With the cabinet door open, a breaker must be padlocked at OFF. A hasp plate turns with the drive's shaft. This part is the fixed half that the padlock joins it to.

Places are seen from the front, from the shaft's axis; heights are from the breaker's front.
- At OFF the hasp points to the left. It is 22 mm wide, its hole is 40 mm from the axis, and its rear face is 40.1 mm high.
- Padlock shackles are 6 to 7 mm thick.
- Two M5 screws of the drive can hold the part. They sit 48 mm to the left, 40 mm below and 97 mm above the axis, on seats 6 mm high. They must be reached from the front.
- The drive's cover reaches 41.3 mm to the left and is 14.4 mm high there. Round the shaft it is 29 mm high, 14 mm out from the axis.
- Someone may try to turn the locked shaft with 10 Nm.

We build 600 a year.

The padlock's hole lies above the drive's cover, but the screws lie beside it. So the part is a bracket with a foot, a wall and a tab, cut by laser from 3 mm galvanised sheet and bent twice.

The foot is 161 mm long and takes both screws. Its inner edge is 42 mm from the axis, just clear of the cover. The wall stands 62 mm out, which leaves 9 mm beside the screw heads.

The tab reaches back over the cover to 29 mm from the axis. Its top is 37.6 mm high, 2.5 mm under the hasp. It is 45 mm wide and lies between the two screws, so a screwdriver reaches both. The 8 mm hole comes under the hasp's hole at OFF and passes a 7 mm shackle.

A turn of 10 Nm pulls at the hole with 10 / 0.04 = 250 N. This pull runs lengthwise along the wall, which is its stiff direction.

CAD program (build123d, mm):

```python
"""Hasp staple. Held by the drive's two left screws; at OFF the hasp's hole lies over its own."""

from math import acos, tan
from build123d import *

SHACKLE_D = 8
HASP_R, HASP_W, HASP_T, HASP_Z, HASP_GAP = 40, 22, 3, 40.1, 2.5  # the shaft's own hasp, which locks it at OFF with the door open
STAPLE_X, STAPLE_TAB, STAPLE_EDGE = -63.5, 45, 6  # the fixed half of that hasp
DRIVE_BASE_T = 3
DRIVE_SCREWS = [(x, y) for x in (-48, 48) for y in (-40, 97)]
DRIVE_WALL = 3
CLEAR = {2.9: 3.2, 3.9: 4.5, 4: 4.5, 4.8: 5.5, 5: 5.5, 5.5: 6, 6: 6.6, 8: 9, 10: 11, 12: 13.5}
CUT = Mode.SUBTRACT
XY = Plane.XY
XZ = Plane.XZ


def prism(shape, start, end, plane=XY, mode=Mode.ADD, draft=0):
    """Extrudes a sketch between two heights over a plane; with draft it narrows toward the end."""
    way = plane.z_dir if end > start else -plane.z_dir
    faces = [f if f.normal_at().dot(way) > 0 else -f for f in (plane.offset(start) * shape).faces()]
    extrude(faces, amount=abs(end - start), dir=way, taper=draft, mode=mode)


def discs(d, points=((0, 0),)):
    with BuildSketch() as sketch:
        with Locations(*points):
            Circle(d / 2)
    return sketch.sketch


def drill(d, points, start, end, plane=XY):
    prism(discs(d, points), start, end, plane, CUT)


def strip(points, t, r):
    """Section of a sheet of thickness t that is bent along a middle line, with inside radius r."""
    points = [Vector(p) for p in points]
    ways = [(b - a).normalized() for a, b in zip(points, points[1:])]
    normals = [Vector(-w.Y, w.X) for w in ways]
    edges = [Edge.make_line(points[k] - normals[k] * t / 2, points[k] + normals[k] * t / 2) for k in (0, -1)]
    for off in (-t / 2, t / 2):
        last = points[0] + normals[0] * off
        for corner, a, b, m, n in zip(points[1:], ways, ways[1:], normals, normals[1:]):
            hand = 1 if a.cross(b).Z > 0 else -1
            centre = corner - a * (r + t / 2) * tan(acos(a.dot(b)) / 2) + m * hand * (r + t / 2)
            arc = [centre + v * (off - hand * (r + t / 2)) for v in (m, (m + n).normalized(), n)]
            edges += [Edge.make_line(last, arc[0]), Edge.make_three_point_arc(*arc)]
            last = arc[2]
        edges.append(Edge.make_line(last, points[-1] + normals[-1] * off))
    return Face(Wire.combine(edges)[0])


def fold(points, t, r, start, end, plane=XY):
    prism(strip(points, t, r), start, end, plane)


t, (x, low), (_, high), edge = HASP_T, *DRIVE_SCREWS[:2], STAPLE_EDGE
foot, top, tip = DRIVE_BASE_T + DRIVE_WALL + t / 2, HASP_Z - HASP_GAP - t / 2, HASP_W / 2 - HASP_R
with BuildPart() as part:
    fold([(x + edge, foot), (STAPLE_X, foot), (STAPLE_X, top - 1.5 * t)], t, t, -high - 2 * edge, 2 * edge - low, XZ)
    fold([(STAPLE_X, foot + 2 * t), (STAPLE_X, top), (tip, top)], t, t, HASP_W / 2 - STAPLE_TAB, HASP_W / 2, XZ)
    drill(CLEAR[5], DRIVE_SCREWS[:2], 0, foot + t)
    drill(SHACKLE_D, [(-HASP_R, 0)], top - t, top + t)

result = part.part
```
